- The part is the visible upper housing of a toy robot's base, styled like a small vehicle.
- Datum: floor under the waist; x across, y rearward, z up, in mm.
- Above: a waist tube 40 across stands at z 49.6, fixed at four points on radius 15.7, at 25, 155, 205 and 335 degrees. A child's push on the head pulls up to 95 N on one point.
- Wires and a push rod pass up inside the waist. The rod's 7.6 mm eye circles (y -11.7, z 41) on radius 4, at x 6.6 to 8.6. The screw that keeps it on circles with it; it has a 7 mm flange, and its head reaches x 10.7.
- Below: chassis plate, top z 5.2, with screw wells rising at (±31, -31) to z 33 and (±34.4, 44) to z 36.5. Their 2.3 mm tapping screws stand 6.4 mm out of them.
- Idler wheels: 46 across, x ±44.6 to ±48.6, on a 2 mm axle at y 25, z 23.
- A nut at (34, 29.7), top z 12.4, must not lift when the battery door's M2.5 screw pushes on it from below. Driven home, the screw's tip stands at z 13.4.
- Hands swing down to z 57.
- Yearly need: 100,000.

The waist's pull decides the structure. The general wall is 1.8 mm, but the shelves under the waist are 2.4 mm, with a boss round each screw hole. Between them a window 22.4 mm wide passes rod and wires. Its lower edge is cut back to leave 1 mm round the rod's circling eye.

ABS, injection moulded, gives the shaped outside in one piece. The body's sides lean 1 degree for release, the pods' 0.8. Lamp and grille recesses in the sloping nose are 0.6 mm deep and run out upward, so they need no side cores.

Pods cover the idler wheels with 0.8 mm above them. The walls between pods and body have slots open at the bottom: the cover drops over the axle and bears it from above. A rib ends 0.5 mm over the nut and keeps it in its pocket.

CAD program (CadQuery, mm):

```python
"""Base cover."""

import math
import cadquery as cq

DRAFT = 0.7
WALL = 1.8  # the general wall
PILOT_D = 1.8
CLEAR_D = 2.5
BOSS_D = 4.8
SHAFT_D, BEARING_D = 2.0, 2.2
SKIRT_Z, DECK_Z, COLLAR_Z = 3.5, 48.0, 51.0
WAIST_D = 40.0
WAIST_SEAT_Z = 49.6
WAIST_COLLAR_D = 50.0
WAIST_SCREW_R, WAIST_SCREW_ANGLES, WAIST_SCREW_Z = 15.7, (25, 155, 205, 335), 45.2
WAIST_FLOOR, WAIST_WINDOW_W = 2.4, 22.4
BASE_X, NOSE_Y, TAIL_Y = 41.5, -55.0, 57.0  # nose and tail
BOW_Y, NOSE_SLOPE, NOSE_Z, BROW_R, TAIL_R, BASE_EDGE_R = 100.0, 66, 9.0, 24.0, 12.0, 2.6  # below the brow
SEAMS_X, SEAM_W, SEAM_DEPTH = (36.4, 38.7), 0.8, 0.5
POD_X, POD_Y, POD_R, POD_EDGE_R = (39.2, 53.0), (14.0, 28.0), 25.6, 4.2  # the pods' side view
LAMP_DEPTH, LAMP_Z, LAMP_ANGLES = 0.6, (11.5, 25.0), (5.6, 12.6)  # recessed panels in the nose
GRILLE_BARS = [(11.5, 14.0, 4.4), (17.0, 19.5, 3.9), (22.5, 25.0, 3.4)]  # z0, z1, half angle
FLOOR_Z = 5.2  # top of the chassis plate
BASE_SCREWS = [(side * x, y, z) for x, y, z in ((31.0, -31.0, 33.0), (34.4, 44.0, 36.5)) for side in (-1, 1)]
BAY_Y = 29.7
DOOR_SCREW = (34.0, BAY_Y)
NUT_AF, NUT_H, NUT_Z = 5.0, 2.0, 10.4  # ISO 4032 M2.5
KEEPER_T, KEEPER_GAP, KEEPER_NOTCH = 0.9, 0.5, (3.2, 1.2)  # the cover's rib over the nut, and its notch for the screw's tip
TURRET_Y = -20.0
IDLER_Y = 25.0
IDLER_Z = 23.0
WORM_MODULE = 0.8
WORM_D = 6.4
WHEEL_TEETH = 12
WHEEL_SHIFT = 0.3
CRANK_Y = TURRET_Y + WORM_D / 2 + WORM_MODULE * (WHEEL_TEETH / 2 + WHEEL_SHIFT) + 0.06
CRANK_Z = 41.0
CRANK_R = 4.0
ROD_X = 6.6
ROD_T = 2.0
EYE_D = 7.6
ROD_ROOM = 1.0  # between the rod's lower eye and the base cover


def sin(angle):
    return math.sin(math.radians(angle))


def cos(angle):
    return math.cos(math.radians(angle))


def tan(angle):
    return math.tan(math.radians(angle))


def pin(d, tip, root, draft=DRAFT):
    """A boss or a cored hole: d across at its tip, wider toward its root."""
    way = cq.Vector(*root) - cq.Vector(*tip)
    cone = cq.Solid.makeCone(d / 2, d / 2 + way.Length * tan(draft), way.Length, cq.Vector(*tip), way)
    return cq.Workplane(obj=cone)


def block(x, y, z, draft=0.0):
    """A rib, pad or pocket between pairs of coordinates. z runs from tip to root."""
    rings = []
    for at, g in ((z[0], 0), (z[1], abs(z[1] - z[0]) * tan(draft))):
        x0, x1, y0, y1 = min(x) - g, max(x) + g, min(y) - g, max(y) + g
        rings.append([cq.Vector(a, b, at) for a, b in ((x0, y0), (x1, y0), (x1, y1), (x0, y1))])
    tip, root = rings
    sides = [[tip[k - 1], tip[k], root[k], root[k - 1]] for k in range(4)]
    faces = [cq.Face.makeFromWires(cq.Wire.makePolygon(corners, close=True)) for corners in (tip, *sides, root)]
    return cq.Workplane(obj=cq.Solid.makeSolid(cq.Shell.makeShell(faces)))


def pilot(mouth, depth):
    """The hole for a tapping screw, with its lead-in."""
    profile = [(0, -0.01), (PILOT_D / 2 + 0.3, -0.01), (PILOT_D / 2 + 0.02, 0.3), (PILOT_D / 2 + 0.02 - depth * tan(0.52), depth), (0, depth)]
    return cq.Workplane("XZ").polyline(profile).close().revolve(360, (0, 0, 0), (0, 1, 0)).translate(mouth)


WAIST_SCREWS = [(WAIST_SCREW_R * cos(a), WAIST_SCREW_R * sin(a)) for a in WAIST_SCREW_ANGLES]


def nose_r(z):
    """The sloping nose is a cone about an upright axis far behind it; this is its radius at z."""
    return BOW_Y - NOSE_Y - 0.2 - (z - NOSE_Z) / tan(NOSE_SLOPE)


def round_sides(body, r):
    """Fillets the edges round a body's two flanks, except those at the floor."""
    flanks = body.faces("%PLANE").filter(lambda f: abs(f.normalAt().x) > 0.99)
    return flanks.edges().filter(lambda e: e.Center().z > 1).fillet(r)


def hull(inset, edges=True):
    """The body of the base between its pods; it runs down to the floor."""
    deck, slide = DECK_Z - inset, inset / sin(NOSE_SLOPE)
    knee = NOSE_Z - inset * tan((90 - NOSE_SLOPE) / 2)
    knee_r = nose_r(knee) - slide
    front = (
        cq.Sketch()
        .polygon([(0, 0), (knee_r + 0.3, 0), (knee_r, knee), (nose_r(deck) - slide, deck), (0, deck), (0, 0)])
        .vertices(">Y and (not <X)")
        .fillet(BROW_R - inset)
        .reset()
        .vertices(cq.NearestToPointSelector((knee_r, knee, 0)))
        .fillet(7 - inset)
        .reset()
    )
    lean = DECK_Z * tan(1)
    body = (
        cq.Workplane("XZ", origin=(0, BOW_Y, 0))
        .placeSketch(front)
        .revolve(180, (0, 0, 0), (0, -1, 0))
        .intersect(block((inset + lean - BASE_X, BASE_X - lean - inset), (-80, TAIL_Y - lean - inset), (DECK_Z + 3.5, 0), draft=1))
        .edges("|X")
        .edges(">Z")
        .fillet(TAIL_R - inset)
    )
    return round_sides(body, BASE_EDGE_R - inset) if edges else body


def pod(inset):
    """The housing of the idler wheel on the +x side."""
    r, lean = POD_R - inset, 4
    (y0, y1), top = POD_Y, IDLER_Z + POD_R - inset
    foot, head = (r + IDLER_Z * sin(lean)) / cos(lean), r * tan((90 - lean) / 2)
    side = (
        cq.Sketch()
        .polygon([(y0 - foot, 0), (y1 + r + 0.9, 0), (y1 + r, top), (y0 - head, top), (y0 - foot, 0)])
        .vertices(">Y")
        .fillet(r)
        .reset()
    )
    body = (
        cq.Workplane("YZ", origin=(30, 0, 0))
        .placeSketch(side)
        .extrude(30)
        .intersect(block((POD_X[0] + 0.7 + inset, POD_X[1] - 0.7 - inset), (-50, 90), (IDLER_Z + POD_R + 3, 0), draft=0.8))
    )
    return round_sides(body, POD_EDGE_R - inset)


def base_skin(inset):
    r = WAIST_COLLAR_D / 2 - inset
    side = pod(inset)
    return (
        hull(inset)
        .union(side)
        .union(side.mirror("YZ"))
        .union(pin(2 * r - 0.2, (0, 0, WAIST_SEAT_Z - inset + 0.2), (0, 0, DECK_Z - 5)))
    )


def nose_recess(z0, z1, angle0, angle1):
    """A shallow panel in the sloping nose; its upper edge runs out along the pull."""
    sunk = LAMP_DEPTH / sin(NOSE_SLOPE)
    corners = [(nose_r(z0) + 1, z0), (nose_r(z0) - sunk, z0), (nose_r(z1) - sunk, z1), (nose_r(z1) - sunk - 0.15, z1 + 4), (nose_r(z0) + 1, z1 + 4)]
    return (
        cq.Workplane("YZ", origin=(0, BOW_Y, 0))
        .polyline([(-r, z) for r, z in corners])
        .close()
        .revolve(angle1 - angle0, (0, 0, 0), (0, 1, 0))
        .rotate((0, BOW_Y, 0), (0, BOW_Y, 1), angle0)
    )


def nut_keeper(room):
    """A rib on the side wall that keeps the door's nut in its pocket when the screw pushes on it."""
    (x, y), z, (wide, high) = DOOR_SCREW, NUT_Z + NUT_H + KEEPER_GAP, KEEPER_NOTCH
    rib = block((x - NUT_AF / 2 - 0.5, BASE_X), (y - KEEPER_T / 2, y + KEEPER_T / 2), (z, DECK_Z), draft=0.55)
    return rib.intersect(room).cut(block((x - wide / 2, x + wide / 2), (y - 2, y + 2), (z + high, z - 1), draft=DRAFT))


r = WAIST_COLLAR_D / 2
ring = (
    cq.Sketch()
    .polygon([(0, DECK_Z - 1), (r, DECK_Z - 1), (r - 0.2, COLLAR_Z), (0, COLLAR_Z), (0, DECK_Z - 1)])
    .vertices(">Y and (not <X)")
    .fillet(2)
    .reset()
)
collar = cq.Workplane("XZ").placeSketch(ring).revolve(360, (0, 0, 0), (0, 1, 0))

# the hub cap on each pod
cap = (
    cq.Workplane("YZ", origin=(POD_X[1] - 1.2, sum(POD_Y) / 2 + 1, IDLER_Z))
    .circle(17)
    .extrude(3)
    .polyline([(-17.9, -IDLER_Z), (17.9, -IDLER_Z), (16.9, 1), (-16.9, 1)])
    .close()
    .extrude(3)
    .intersect(block((0, POD_X[1] - 0.1), (-50, 90), (IDLER_Z + POD_R + 3, 0), draft=0.8))
)

cover = hull(0)
seam_floor = hull(SEAM_DEPTH, False)
for x in SEAMS_X:
    for side in (-1, 1):
        seam = block((side * (x - SEAM_W / 2), side * (x + SEAM_W / 2)), (-60, 60), (NOSE_Z + 2, 60))
        cover = cover.cut(seam.cut(seam_floor))

housing = pod(0)
cover = cover.union(housing).union(housing.mirror("YZ")).union(collar)
cover = cover.union(cap).union(cap.mirror("YZ"))

cover = cover.cut(nose_recess(*LAMP_Z, *LAMP_ANGLES)).cut(nose_recess(*LAMP_Z, -LAMP_ANGLES[1], -LAMP_ANGLES[0]))
for z0, z1, a in GRILLE_BARS:
    cover = cover.cut(nose_recess(z0, z1, -a, a))

cover = cover.cut(base_skin(WALL)).cut(block((-60, 60), (-60, 60), (-1, SKIRT_Z)))

# The walls between hull and pods stand on the chassis, and bear the idler axle in their slots.
cover = cover.cut(block((-BASE_X - 2, BASE_X + 2), (POD_Y[0] - POD_R + 3, POD_Y[1] + POD_R - 4), (0, FLOOR_Z)))
axle_slot = (
    cq.Workplane("YZ", origin=(0, IDLER_Y, IDLER_Z - (BEARING_D - SHAFT_D) / 2 + 0.02))
    .moveTo(-3, -IDLER_Z)
    .lineTo(3, -IDLER_Z)
    .lineTo(BEARING_D / 2, -2)
    .lineTo(BEARING_D / 2, 0)
    .threePointArc((0, BEARING_D / 2), (-BEARING_D / 2, 0))
    .lineTo(-BEARING_D / 2, -2)
    .close()
    .extrude(BASE_X + 2, both=True)
)
cover = cover.cut(axle_slot)

room = hull(0.8)
for x, y, z in BASE_SCREWS:
    cover = cover.union(pin(BOSS_D, (x, y, z), (x, y, DECK_Z)).intersect(room))
for x, y, z in BASE_SCREWS:
    cover = cover.cut(pilot((x, y, z), 9))
cover = cover.union(nut_keeper(room))

cover = cover.cut(pin(WAIST_D + 0.3, (0, 0, WAIST_SEAT_Z), (0, 0, COLLAR_Z + 1), 3))
cover = cover.union(pin(WAIST_D + 3.6, (0, 0, WAIST_SEAT_Z - WAIST_FLOOR), (0, 0, WAIST_SEAT_Z - 1)))  # the thick floor of the waist's seat
for x, y in WAIST_SCREWS:
    cover = cover.union(pin(BOSS_D + 0.8, (x, y, WAIST_SCREW_Z), (x, y, DECK_Z)))

# the way up for rod and wires, between the shelves that carry the waist
shelf = cq.Workplane("XY", origin=(0, 0, WAIST_SCREW_Z))
window = (
    shelf.circle(WAIST_D / 2 - 1.5)
    .extrude(5)
    .intersect(block((-WAIST_WINDOW_W / 2, WAIST_WINDOW_W / 2), (-WAIST_D / 2, WAIST_D / 2), (WAIST_SCREW_Z - 1, WAIST_SCREW_Z + 6)))
    .edges("|Z")
    .fillet(2)
)
screw_holes = cq.Workplane("XY", origin=(0, 0, WAIST_SCREW_Z)).pushPoints(WAIST_SCREWS).circle(CLEAR_D / 2).extrude(5)
cover = cover.cut(window).cut(screw_holes)

# The window's lower edge is relieved where the rod's eye and its screw swing past
relief = (
    cq.Workplane("YZ", origin=(ROD_X - ROD_ROOM, CRANK_Y, CRANK_Z))
    .circle(EYE_D / 2 + CRANK_R + ROD_ROOM)
    .extrude(ROD_T + 2 * ROD_ROOM + 0.5)
)
cover = cover.cut(relief)

result = cover
```
